Each floor robot runs on two driven wheels, so 200,000 tyres are needed a year. The axle is 32.5 mm above the floor, and the tyre must grip tiles, wood and short rugs, wet or dry, without marking them. It goes onto a hub with a 55 mm seat that is 17 mm wide and ends at a flange. Six equally spaced keys on the seat are 3 mm wide and stand 1.3 mm high. Seat and keys have these sizes at the flange, and taper away from it by 0.75° a side. A wheel carries up to 13 N and turns at 67 rpm. It passes up to 0.12 N m in normal driving and 0.6 N m when jammed. The tyre is pushed on by hand or with a simple press, without glue.

Grip on smooth floors and fitting without glue call for a soft, stretchy material. TPE gives both and can be injection moulded.

The bore is 3% smaller than the 55 mm seat, so the tyre holds by its own stretch. That alone should not carry a jam, so six slots take the hub's keys. At 0.6 N m each key passes 0.6/0.028/6 = 3.6 N over about 20 mm² of side face, or under 0.2 MPa.

The axle's height calls for an outside diameter of 65 mm on the hub. The seat widens the bore by 1.65 mm while the wall thins by under 0.1 mm, so a tyre moulded at 65 mm would grow to about 66.5 mm and lift the axle by 0.7 mm. It is therefore moulded at 63.5 mm, and the floors of the grooves and the tops of the key slots also lie 0.75 mm further in than they do on the hub. Thirty straight cross ribs, 4.2 mm wide and 1.5 mm high, give edges that catch on rugs. They lie along the axis, so both mould halves pull off them without slides, and the parting line runs round the middle of the tread with draft to each side. Above the key slots about 2 mm of material remains under the grooves.

CAD program (FreeCAD, mm):

```python
"""Tyre. Origin on the axle, in the middle of the tread; z points toward the hub's flange, and bore and slots narrow away from it as the seat does."""

import math
import FreeCAD as App
import Part
from FreeCAD import Vector

RIB_DRAFT = 0.75
STRETCH = 0.03
WHEEL_D = 65  # on the hub
GROWTH = 0.75  # of the tyre's radius, when it is stretched onto the hub
TYRE_W = 16
RIBS, RIB_W, RIB_H, RIM_D, TYRE_KEYS = 30, 4.2, 1.5, 55, 6

ORIGIN, AXLE = Vector(0, 0, 0), Vector(0, 0, 1)


def polar(r, angle):
    return r * math.cos(math.radians(angle)), r * math.sin(math.radians(angle))


def outline(corners, z):
    """A closed outline through corners (x, y) at height z."""
    points = [Vector(x, y, z) for x, y in corners]
    return Part.makePolygon(points + points[:1])


def box(x, width, depth, z):
    x0, x1, y = x - width / 2, x + width / 2, depth / 2
    return outline([(x0, -y), (x1, -y), (x1, y), (x0, y)], z)


def around(shape, count):
    return [shape.rotated(ORIGIN, AXLE, 360 * k / count) for k in range(count)]


def groove(z):
    """Outline of the gap between two ribs, which widens with z by the draft."""
    x0, y0 = polar(r - RIB_H, rib / 2 - crown - 0.7)
    x1, y1 = polar(r, rib / 2 - crown)
    slope = (y1 - y0) / (x1 - x0)
    offset = z * taper
    floor, top = x0 - offset, r + 1
    y_floor, y_top = (y0 + slope * (x - x0) + offset * math.hypot(1, slope) for x in (floor, top))
    return outline([(floor, -y_floor), (top, -y_top), (top, y_top), (floor, y_floor)], z)


def tyre_keys(width):
    x, length = RIM_D / 2 - GROWTH, 2.6 + width - 3
    narrowing = 2 * TYRE_W * taper
    key = Part.makeLoft([box(x, length - narrowing, width - narrowing, -half), box(x, length, width, half)], True, True)
    return around(key, TYRE_KEYS)


r, half = WHEEL_D / 2 - GROWTH, TYRE_W / 2
crown, rib = math.degrees(RIB_W / 2 / r), 360 / RIBS
taper = math.tan(math.radians(RIB_DRAFT))

# The tread narrows from its middle to both ends
tread = Part.makeCone(r, r - half * taper, half)
tread = tread.cut(around(Part.makeLoft([groove(0), groove(half)], True, True), RIBS))
tyre = tread.fuse(tread.mirror(ORIGIN, AXLE))

bore_r = RIM_D * (1 - STRETCH) / 2
tyre = tyre.cut(Part.makeCone(bore_r - TYRE_W * taper, bore_r, TYRE_W, Vector(0, 0, -half)))
tyre = tyre.cut(tyre_keys(3.1))

result = tyre
Part.show(result)
```
